- The floor and end walls of a drone's radar box, 150 a year. All modules mount on it.
- Datum: centre of the floor's underside; front is -y, z up.
- Separate side panels stand 83.6 mm apart inside. Their laps cover the ends, 249.6 mm apart, with M3 screws at x ±34, z 9.
- The lid carries the tub by M3 screws at x ±34, z 151.4. The roof lies at z 161.8, over a 2 mm seal.
- A 2 mm aluminium ground plate lies under the floor, held by the floor's screws.
- Floor, M3: camera (±14, 0), lens 14 mm; transceiver (±28, -93 and -51); circuit board (±27, 44 and 108); antenna posts (±30, ±20). Coaxial grommets, 6 mm: (0, ±26).
- Front: dish mount x ±12, z 50 and 80, by 2.9 mm tapping screws, lead at z 75; 12 mm socket at z 109.
- Rear, M3: processor x ±20, z 32 and 98; fins 44 x 54 mm, centred at z 65.
- Load: 3 kg at three times its weight. Showers.

Everything bolts to the floor or an end wall, and wiring needs access from both sides. So the tub is one strip with both ends folded up, open along its sides. Two bends make it, and the laser cuts every hole in the flat.

The sheet is 5052 aluminium, 1.2 mm thick, which folds over a 1.5 mm radius without cracking. The load of 88 N on four upper screws is 22 N each, or about 6 MPa of bearing pressure. Bending of the floor governs. With all 88 N spread over its 249 mm, the moment is 2.7 N m, and the sheet alone would reach about 185 MPa across the lens hole, which is at its yield. The 2 mm ground plate under it takes four fifths of that moment and leaves the sheet about 33 MPa, so the tub must not carry the load without it.

At 83.2 x 249.2 mm it has 0.2 mm of play to the panels on every side. The end walls are 80.2 mm wide, a little narrower than the floor. They end at z = 160.4, so the roof's seal is squeezed to 1.4 mm.

The lower screw holes are for clinch nuts, because 1.2 mm of sheet is too thin to tap. They are cut at 4.25 mm, +0.08/0: an M3 nut's shank measures up to 4.22 mm, which is 0.02 mm too big for a 4.2 mm hole. The rear window is 45 x 55 mm and clears the fins by 0.5 mm all round.

CAD program (CadQuery, mm):

```python
"""Box tub."""

import cadquery as cq


def corners(x, y):
    return [(x, y), (-x, y), (-x, -y), (x, -y)]


CLEAR = {2: 2.3, 2.5: 2.8, 3: 3.3, 4: 4.2}  # clearance holes by screw size
BOX_W, BOX_L, BOX_H, SHEET_T, BEND_R = 86, 252, 165, 1.2, 1.5
BEND = BEND_R + SHEET_T
BOX_PLAY = 0.2
BOX_SCREW_IN = 9
GROUND_T = 2
TUB_W, TUB_L = BOX_W - 2 * (SHEET_T + BOX_PLAY), BOX_L - 2 * (SHEET_T + BOX_PLAY)
ROOF_GAP = 1.4
TUB_H, TUB_WALL_W = BOX_H - GROUND_T - SHEET_T - ROOF_GAP, TUB_W - 2 * BEND_R
BOX_SCREW_X = BOX_W / 2 - BOX_SCREW_IN
CLINCH_HOLE, BOX_HOLE, GX_HOLE, GX_Z = 4.25, 3.8, 12.2, 109  # M3 clinch nut (+0.08/0) and its screw; GX12 panel socket in the front wall, behind the dish
NECK_SCREWS = corners(30, 20)
COAX_HOLE, COAX_Y, LENS_HOLE, CAMERA_SCREW_X = 6, 26, 15, 14
TRANSCEIVER_Y = -72
TRANSCEIVER_SCREWS = corners(28, 21)
PAYLOAD_BOARD_Y = 76
PAYLOAD_BOARD_SCREWS = corners(27, 32)
PROCESSOR_Z = 65
PROCESSOR_SCREWS = corners(20, 33)
FINS = (44, 54, 12)
FIN_PLAY = 0.5
MOUNT_SCREWS = [(x, z) for x in (-12, 12) for z in (50, 80)]
MOUNT_WAY_Z = 75
MOUNT_WAY_D = 12
LOW = (True, True, False)


def channel(width, length, height, wall, floor_holes, end_holes):
    """Sheet with both ends folded up toward +z, `wall` wide. floor_holes: (x, y, d); end_holes: (end, x, z, d)."""
    inside = (
        cq.Workplane("XY", origin=(0, 0, SHEET_T))
        .box(wall, length - 2 * SHEET_T, height, centered=LOW)
        .faces("<Z").edges("|X").fillet(BEND_R)
    )
    part = (
        cq.Workplane("XY")
        .box(wall, length, height, centered=LOW)
        .faces("<Z").edges("|X").fillet(BEND)
        .cut(inside)
        .union(cq.Workplane("XY").box(width, length - 2 * BEND, SHEET_T, centered=LOW))
    )
    for x, y, d in floor_holes:
        part = part.cut(cq.Workplane("XY", origin=(x, y, 0)).circle(d / 2).extrude(SHEET_T, both=True))
    for end, x, z, d in end_holes:
        part = part.cut(cq.Workplane("XZ", origin=(x, end * length / 2, z)).circle(d / 2).extrude(BEND, both=True))
    return part


TRANSCEIVER_HOLES = [(x, y + TRANSCEIVER_Y) for x, y in TRANSCEIVER_SCREWS]
PAYLOAD_BOARD_HOLES = [(x, y + PAYLOAD_BOARD_Y) for x, y in PAYLOAD_BOARD_SCREWS]
CAMERA_HOLES = [(CAMERA_SCREW_X, 0), (-CAMERA_SCREW_X, 0)]
SIGHT_HOLES = [(0, 0, LENS_HOLE), (0, COAX_Y, COAX_HOLE), (0, -COAX_Y, COAX_HOLE)]
FIN_WINDOW = (FINS[0] + 2 * FIN_PLAY, FINS[1] + 2 * FIN_PLAY, 1)  # width, height, corner; before the processor goes in, the driver reaches the dish mount's screws through it
FLOOR_HOLES = SIGHT_HOLES + [(x, y, CLEAR[3]) for x, y in NECK_SCREWS + TRANSCEIVER_HOLES + PAYLOAD_BOARD_HOLES + CAMERA_HOLES]
TUB = (TUB_W, TUB_L, TUB_H, TUB_WALL_W, FLOOR_HOLES,
       [(end, x, z, d) for x, end in corners(BOX_SCREW_X, 1) for z, d in ((BOX_SCREW_IN, CLINCH_HOLE), (TUB_H - BOX_SCREW_IN, BOX_HOLE))]
       + [(-1, x, z, CLEAR[3]) for x, z in MOUNT_SCREWS] + [(-1, 0, MOUNT_WAY_Z, MOUNT_WAY_D), (-1, 0, GX_Z, GX_HOLE)] + [(1, x, PROCESSOR_Z + z, CLEAR[3]) for x, z in PROCESSOR_SCREWS])

sheet = channel(*TUB)
window_w, window_h, window_r = FIN_WINDOW
window = (
    cq.Workplane("XY")
    .box(window_w, TUB_L, window_h)
    .edges("|Y").fillet(window_r)
    .translate((0, TUB_L / 2, PROCESSOR_Z))
)
tub = sheet.cut(window)

result = tub
```
